- Hangs a spinning-disc atomizer below a drone's rotor arm, clear of the arm, and hides its cables.
- Datum: centre of the flat face under the motor's mounting; z down.
- Above: four M6 screws from below at (±19, ±26.5), in sleeves 9 mm outside that end at z 3.75, with 12 mm washers. Cables of 4 and 3.2 mm come through a 16 mm hole at the centre.
- Below: the atomizer's flat top at z 79. Four 4.2 mm screws, driven downward into it, stand on a 13 mm radius, on the x and y axes. The cables go on through its centre.
- Between the washers there is room for 53 mm across.
- Load: about 0.5 kg, at up to 3.1 times its weight.
- Wet with crop chemicals; 40,000 a year.

The load is small, 0.5 x 9.81 x 3.1 = 15 N, so stiffness and access set the shape. A moulded tube in PA6-GF30 gives both, with a flange on top and a floor below.

The tube is 50 mm across at the flange, which leaves 1.6 mm to the washers of the motor screws. It tapers to 47.6 mm at the bottom, so that it leaves the mould. Walls are 2.5 mm. The width also lets a screwdriver reach down inside: the atomizer's housing is screwed on first, through the open top, and none of those screws shows outside.

The floor is 3 mm thick, with four screw holes and a 12 mm hole for the cables. The flange is 56 x 70 mm and 4 mm thick, and its holes clear the metal sleeves. Two 2.8 mm webs brace the tube against the flange's short sides, where it overhangs most.

The model, in CadQuery:

```python
"""Lance. The origin is on the arm's axis, 31 mm above the brief's datum, and z points up."""

import cadquery as cq

DRAFT = 1
RIB_DRAFT = 0.6
WALL = 2.5
CLEAR = {3: 3.4, 4: 4.5, 5: 5.5, 6: 6.6, 8: 8.4}
SPACER_SEAT = 9.1
BASE_BOTTOM = -31
MOTOR_SCREWS = [(x, y) for x in (-19, 19) for y in (-26.5, 26.5)]
LANCE_D = 50
LANCE_FLANGE = 4
LANCE_END = -110
LANCE_SCREW_R = 13


def spun(profile):
    """Revolves a profile of (radius, z) about the z axis."""
    return cq.Workplane("XZ").polyline(profile).close().revolve(360, (0, 0), (0, 1))


r, under = LANCE_D / 2, BASE_BOTTOM - LANCE_FLANGE

flange = (
    cq.Workplane("XY", origin=(0, 0, BASE_BOTTOM))
    .placeSketch(cq.Sketch().rect(56, 70).vertices().fillet(9))
    .extrude(-LANCE_FLANGE, taper=DRAFT)
)

tube = (
    spun([(0, under), (r, under), (r - 1.2, LANCE_END), (0, LANCE_END)])
    .faces("<Z").edges().fillet(2)
)

rib_middle = (r - 3 + 33) / 2
ribs = (
    cq.Workplane("XY", origin=(0, 0, under))
    .pushPoints([(0, -rib_middle), (0, rib_middle)])
    .rect(2.8, 33 - (r - 3))
    .extrude(-50, taper=RIB_DRAFT)
    .intersect(spun([(0, under), (32, under), (r - 2, under - 50), (0, under - 50)]))
)

bore = (
    spun([
        (0, BASE_BOTTOM),
        (r - WALL, BASE_BOTTOM),
        (r - WALL - 1.2, LANCE_END + 3),
        (0, LANCE_END + 3),
    ])
    .faces("<Z").edges().fillet(1)
)

spacer_seats = (
    cq.Workplane("XY", origin=(0, 0, BASE_BOTTOM))
    .pushPoints(MOTOR_SCREWS)
    .circle((SPACER_SEAT + 0.2) / 2)
    .extrude(-LANCE_FLANGE, taper=DRAFT)
)

end_holes = (
    cq.Workplane("XY", origin=(0, 0, LANCE_END))
    .circle(12 / 2)
    .polarArray(LANCE_SCREW_R, 0, 360, 4)
    .circle(CLEAR[4] / 2)
    .extrude(3)
)

result = (
    flange
    .union(tube)
    .union(ribs)
    .cut(bore)
    .cut(spacer_seats)
    .cut(end_holes)
)
```
